A toy drone reads its height from a small air-pressure sensor on its circuit board. Gusts from the rotors inside the body would upset the reading, so the sensor needs a shield that still lets pressure through.

- Above the sensor is the underside of a plastic panel that slopes 11° down toward the tail.
- Measured square to that panel, the middle of the sensor's level top is 6.7 mm away.
- The shield must stay with the panel when the body is opened, and leave nothing on the sensor.
- It may press only lightly.
- Indoor and dry garden use; 100,000 a year.

The shield has to pass slow pressure changes and damp quick gusts, which open-cell foam does. It also takes up the scatter in the gap, provided that it is squeezed by more than that scatter. I cut a plain block from sheet with a steel rule die, the cheapest way to make a straight-sided piece in this number.

The gap is 6.7 mm, so a block 7 mm long would be squeezed by only about 0.3 mm over the middle of the sensor. Its end lies 11° off the sensor's top, which makes 0.4 mm at the block's edge, 2.25 mm from the middle. That is too little squeeze: the edge toward the nose would end over 0.1 mm above the level of the sensor's top, and a sheet 0.5 mm thin, which is common in foam, would not touch the middle either and would let the gusts in.

So I make the block 8 mm long. It is squeezed by 1.3 mm in the middle and by over 0.8 mm at the edge toward the nose, which leaves room for the scatter. At the tail edge it is squeezed by 1.7 mm, about a fifth of its length. A soft grade that gives about 4 kPa at that squeeze presses with no more than 0.08 N over its 19 mm², which is still light.

The section is 4.5 mm square with 1 mm corners, which gives about 19 mm² of adhesive on the panel. Only that face is sticky; the end on the sensor is dry, so it lifts away cleanly with the panel.

CAD program (build123d, mm):

```python
"""Barometer foam. Open-cell block that shields the sensor from the rotors' wash. Its adhesive face, on z = 0, is stuck under the sloping panel, and its dry end presses on the sensor."""

from build123d import *

DRAFT = 1.0
FOAM = (4.5, 4.5, 8)  # free length: squeezed by 1.3 over the middle of the sensor


def rounded(width, length, radius, at=(0, 0)):
    with BuildSketch() as sketch:
        with Locations(at):
            RectangleRounded(width, length, radius)
    return sketch.face()


def prism(outline, start, end, draft=DRAFT, plane=Plane.XY):
    """The outline at start, extruded to end and narrowing on the way."""
    base, way = plane.offset(start), plane.z_dir * (end - start)
    solid = Solid.extrude(base * (outline if isinstance(outline, Face) else Face(Wire.make_polygon(outline))), way)
    sides = [face for face in solid.faces() if abs(face.normal_at().dot(plane.z_dir)) < 0.5]
    return solid.draft(sides, Plane(base.origin, z_dir=way), draft) if draft else solid


def pad(*sizes, **how):
    add(prism(*sizes, **how))


with BuildPart() as foam:
    pad(rounded(*FOAM[:2], 1), 0, FOAM[2], 0)

result = foam.part
```
